- Joins a flat plate squarely to the end of a robot's vertical ram. Four hold the tool plate, two the top plate.
- Datum: the corner between ram face and end plate, on the ram's centreline.
- Ram: 120 mm square steel tube, 10 mm wall, corners rounded to a 15 mm radius, with M8 threads ±25 across, 18 and 62 from the end plate.
- End plate: M8 screws ±42 across, 15 out from the ram face.
- The tool plate carries 1.1 kN downward and 0.2 kN sideways.
- At the bottom of the stroke, one upper bracket lands on a 32 mm buffer, centred 19.5 out from the ram and 44 off the centreline. It pushes with up to 8 kN toward the end plate.
- The ram is lifted without a counterweight, so mass counts.
- 300 needed yearly.

Six of these ride on the ram, so I mill them from 6061-T6 bar. A block of 110 x 80 x 30 mm weighs about 0.7 kg; in steel it would be 2.1 kg, or 8 kg more on the lift.

The 30 mm thickness puts the end plate's M8 threads in the middle of the edge. They are 18 deep, and the screws enter 14.5 mm, 1.8 times their diameter, as suits aluminium. At ±42 they pass beside the counterbores of the ram screws at ±25 with 7.5 mm of metal between. The 110 mm width leaves 9 mm outside them and stays within the ram's 120 mm. The ram's flat is 90 mm wide, so the outer 10 mm at each side stand free over its rounded corners.

The worst load is the buffer. Its 8 kN, 19.5 mm out from the ram, pulls each of the two screws nearest the buffer with about 1.2 kN. It also lands 44 mm off the centreline, so the busiest of the four screws sees about 4.3 kN of shear, some 130 MPa in an M8. The block is solid, so most of the buffer's face lands on metal.

The model, in FreeCAD:

```python
"""Ram bracket. Its back lies on the ram, and its edge y = 0 on the tool plate or the top plate."""

import FreeCAD as App
import Part
from FreeCAD import Vector

PITCH = {3: 0.5, 4: 0.7, 5: 0.8, 6: 1, 8: 1.25, 10: 1.5, 12: 1.75, 14: 1.5, 16: 1.5}  # M14 and M16 are fine threads
CLEAR = {3: 3.4, 4: 4.5, 5: 5.5, 6: 6.6, 8: 9, 10: 11, 12: 13.5}
COUNTERBORE = {3: (6.5, 3.5), 6: (11, 6.5), 8: (15, 8.5), 10: (18, 10.5), 12: (20, 12.5)}  # diameter, depth
BRACKET_W, BRACKET_H, BRACKET_T = 110, 80, 30
BRACKET_SCREWS, BRACKET_STUDS = [(x, z) for x in (-25, 25) for z in (18, 62)], (-42, 42)
Y, Z = Vector(0, 1, 0), Vector(0, 0, 1)


def drilled(shape, origin, up, d, depth):
    return shape.cut(Part.makeCylinder(d / 2, depth, origin, -up))


def blind_tapped(shape, origin, up, d, depth):
    shape = drilled(shape, origin, up, d, depth)
    return drilled(shape, origin, up, d - PITCH[d], depth + 3 * PITCH[d])


def counterbored(shape, origin, up, d, through):
    shape = drilled(shape, origin, up, CLEAR[d], through)
    return drilled(shape, origin, up, *COUNTERBORE[d])


bracket = Part.makeBox(BRACKET_W, BRACKET_H, BRACKET_T, Vector(-BRACKET_W / 2, 0, 0))
for x, z in BRACKET_SCREWS:
    bracket = counterbored(bracket, Vector(x, z, BRACKET_T), Z, 8, BRACKET_T)
for x in BRACKET_STUDS:
    bracket = blind_tapped(bracket, Vector(x, 0, BRACKET_T / 2), -Y, 8, 18)

result = bracket
Part.show(result)
```
